Needed: the closed end of a 16 mm bore air cylinder, which also carries its rear pivot. Measure from the barrel's end face, positive into the barrel.

1. The barrel is 16 mm inside and 17.2 mm outside; its last 2.5 mm can be rolled inward by up to 0.8 mm. A 14 x 1 O-ring seals it.
2. A 6 mm pin crosses at -15 mm, in a fork 12 mm wide whose ears are rounded to just under 9 mm about the pin.
3. M16x1.5 at the rear takes a 3 mm plate instead.
4. A stop pad's head rests at +7 mm. Its foot is 13 mm across and 1.5 mm high, with a 13.6 x 0.8 mm bead.
5. The piston's M5 nut, 9.24 mm over corners, and its stud enter; the stud reaches +1.5 mm.
6. One M5 port, for an 8 mm fitting seat and 5 mm stud.
7. Loads are 740 N outward on the pad, 540 N at the pin and 1.5 MPa proof.

The barrel joint, pad and O-ring all want round seats, so the cap is turned from aluminium 6061-T6 bar. Only the port flat and tail flats are milled, and the eye is reamed. It is then clear anodised.

The tail flats are 11.8 mm apart, to enter the 12 mm fork, and run 9 mm ahead of the pin to clear the ears. The pin bears on the aluminium: 540 N over 6 x 11.4 mm is 8 MPa, low enough to leave out a bush, though that gives up some wear life. The flats cost the M16 thread nearly half its circumference.

A recess 10 mm across and 6 mm deep takes the nut, and leaves 0.5 mm beyond the stud at its deepest. From there a 5 mm hole leads to the port. The port stands square to the pin, clear of the fork flats. The drill point stops 2.5 mm short of the eye, so the air space stays closed.

CAD program (OpenSCAD, mm):

```openscad
// Rear cap.

$fn = 96;
eps = 0.01;

BARREL_D = 17.2;
BAND_SINK = 0.8;  // rolled band, and how far it sinks at the tube's end
BAND_L = 2.5;
STEP_L = 0.4;  // the roller's edge, where the band begins
STEP_SINK = 0.35;
LEAD_ANGLE = 20;  // of the spigot's lead-in
CAP_D = 22;
REAR_L = 11;
SEAT_D = BARREL_D;  // ring that the barrel ends on
SEAT_L = 0.7;
EDGE = 0.2;  // edge break
BOSS_D = 16;
BOSS_L = 17;
BOSS_CHAMFER = 1;
TAIL_COLLAR = 1.9;
RELIEF_D = 13.7;  // the tail's thread relief, with a 45 degree ramp beyond
RELIEF_L = 1.2;
SPIGOT_D = 15.97;  // the middle of 16 f8
SPIGOT_L = 7;
SPIGOT_LEAD = 0.6;
ORING_GROOVE_D = 14.5;
ORING_GROOVE_W = 1.5;
ORING_GROOVE_AT = 3.3;  // from the barrel's end
FLAT_AT = 10;  // port flat above the axis
PORT_D = 5;
PORT_CORE = 4.2;
PORT_DEPTH = 7;  // a fitting's stud of 4 or 5 stays in full thread
PORT_MOUTH = 5.2;
REAR_PORT = 5.8;
DRILL_POINT = 118;
TAIL_W = 11.8;  // ISO 6432 EW, the middle of 12 d13
PIVOT_D = 6;  // ISO 6432 CD, 6 H8
PIVOT_AT = 4;  // behind the shoulder
PIVOT_CLEAR = 9;  // ISO 6432 L: pivot to the end of the flats
NUT_ROOM_D = 10;  // takes the piston nut
NUT_ROOM_DEPTH = 6;
AIRWAY_D = 5;  // from the spigot's face to the port
AIRWAY_DEPTH = 15;
LEAD_IN = 0.3;  // chamfer at the mouths of bores
PAD_FOOT_D = 13;  // its foot stands in a recess
PAD_SEAT = 1.5;
BEAD_D = 13.6;  // snaps into an undercut
BEAD_H = 0.8;

end = REAR_L + SPIGOT_L;
face = REAR_L - SEAT_L;

// A face of the rolled band that is at this radius before rolling; z runs from the barrel's end.
function band_outline(radius) = [
    [radius - BAND_SINK, 0],
    [radius - STEP_SINK, BAND_L - STEP_L],
    [radius, BAND_L]
];

// The tail is a threaded nose with a thread relief behind its centring collar.
function tail_outline() =
    let (r = BOSS_D / 2, relief_end = -TAIL_COLLAR - RELIEF_L) [
        [r - BOSS_CHAMFER, -BOSS_L],
        [r, -BOSS_L + BOSS_CHAMFER],
        [r, relief_end - (BOSS_D - RELIEF_D) / 2],
        [RELIEF_D / 2, relief_end],
        [RELIEF_D / 2, -TAIL_COLLAR],
        [r - EDGE, -TAIL_COLLAR],
        [r, -TAIL_COLLAR + EDGE],
        [r, 0]
    ];

// The cap's body, from its shoulder to the seat ring.
function body_outline() =
    let (r = CAP_D / 2) [
        [r - EDGE, 0],
        [r, EDGE],
        [r, face - EDGE],
        [r - EDGE, face],
        [SEAT_D / 2, face],
        [SEAT_D / 2, REAR_L]
    ];

// The cap's spigot, from the seat ring to its face: the groove for the rolled band, the land and the lead-in.
function spigot_outline() =
    let (r = SPIGOT_D / 2) [
        for (p = band_outline(r)) [p[0], REAR_L + p[1]],
        [r, end - SPIGOT_LEAD],
        [r - SPIGOT_LEAD * tan(LEAD_ANGLE), end]
    ];

// The undercut recess for an impact pad, from the spigot's face down to its floor.
function pad_recess_outline() =
    let (r = PAD_FOOT_D / 2, floor = end - PAD_SEAT) [
        [r + LEAD_IN + eps, end + eps],
        [r, end - LEAD_IN],
        [r, floor + BEAD_H],
        [BEAD_D / 2, floor + BEAD_H],
        [BEAD_D / 2, floor]
    ];

module oring_groove() {
    translate([0, 0, REAR_L + ORING_GROOVE_AT])
        rotate_extrude()
            translate([ORING_GROOVE_D / 2, 0])
                square([(CAP_D - ORING_GROOVE_D) / 2, ORING_GROOVE_W]);
}

// Everything above the port flat, with the edge breaks at its two ends.
module port_flat() {
    rotate([90, 0, 90])
        linear_extrude(2 * CAP_D, center = true)
            polygon([
                [FLAT_AT - EDGE - eps, -eps],
                [FLAT_AT, EDGE],
                [FLAT_AT, face - EDGE],
                [FLAT_AT - EDGE - eps, face + eps],
                [CAP_D, face + eps],
                [CAP_D, -eps]
            ]);
}

module port() {
    translate([0, FLAT_AT, REAR_PORT])
        rotate([-90, 0, 0])
            rotate_extrude()
                polygon([
                    [0, -FLAT_AT],
                    [PORT_CORE / 2, -FLAT_AT],
                    [PORT_CORE / 2, -PORT_DEPTH],
                    [PORT_D / 2, -PORT_DEPTH],
                    [PORT_D / 2, -(PORT_MOUTH - PORT_D) / 2],
                    [PORT_MOUTH / 2 + eps, eps],
                    [0, eps]
                ]);
}

// The pad recess, the nut room and the airway.
module bore() {
    floor = end - NUT_ROOM_DEPTH;
    airway_end = end - AIRWAY_DEPTH;
    nut_room = [[NUT_ROOM_D / 2, end - PAD_SEAT], [NUT_ROOM_D / 2, floor]];
    airway = [
        [AIRWAY_D / 2, floor],
        [AIRWAY_D / 2, airway_end],
        [0, airway_end - AIRWAY_D / 2 / tan(DRILL_POINT / 2)]
    ];
    rotate_extrude()
        polygon(concat([[0, end + eps]], pad_recess_outline(), nut_room, airway));
}

module tail_flats() {
    for (side = [0, 1])
        mirror([side, 0, 0])
            translate([TAIL_W / 2, -CAP_D, -BOSS_L - eps])
                cube([CAP_D, 2 * CAP_D, BOSS_L + eps + PIVOT_CLEAR - PIVOT_AT]);
}

module pivot() {
    r = PIVOT_D / 2;
    w = TAIL_W / 2;
    translate([0, 0, -PIVOT_AT])
        rotate([0, 90, 0])
            rotate_extrude()
                polygon([
                    [0, -w - eps],
                    [r + EDGE + eps, -w - eps],
                    [r, -w + EDGE],
                    [r, w - EDGE],
                    [r + EDGE + eps, w + eps],
                    [0, w + eps]
                ]);
}

// Origin: the shoulder, 11 mm behind the barrel's end face; the spigot points to +z, the port to +y.
difference() {
    rotate_extrude()
        polygon(concat([[0, -BOSS_L]], tail_outline(), body_outline(), spigot_outline(), [[0, end]]));
    oring_groove();
    port_flat();
    port();
    bore();
    tail_flats();
    pivot();
}
```
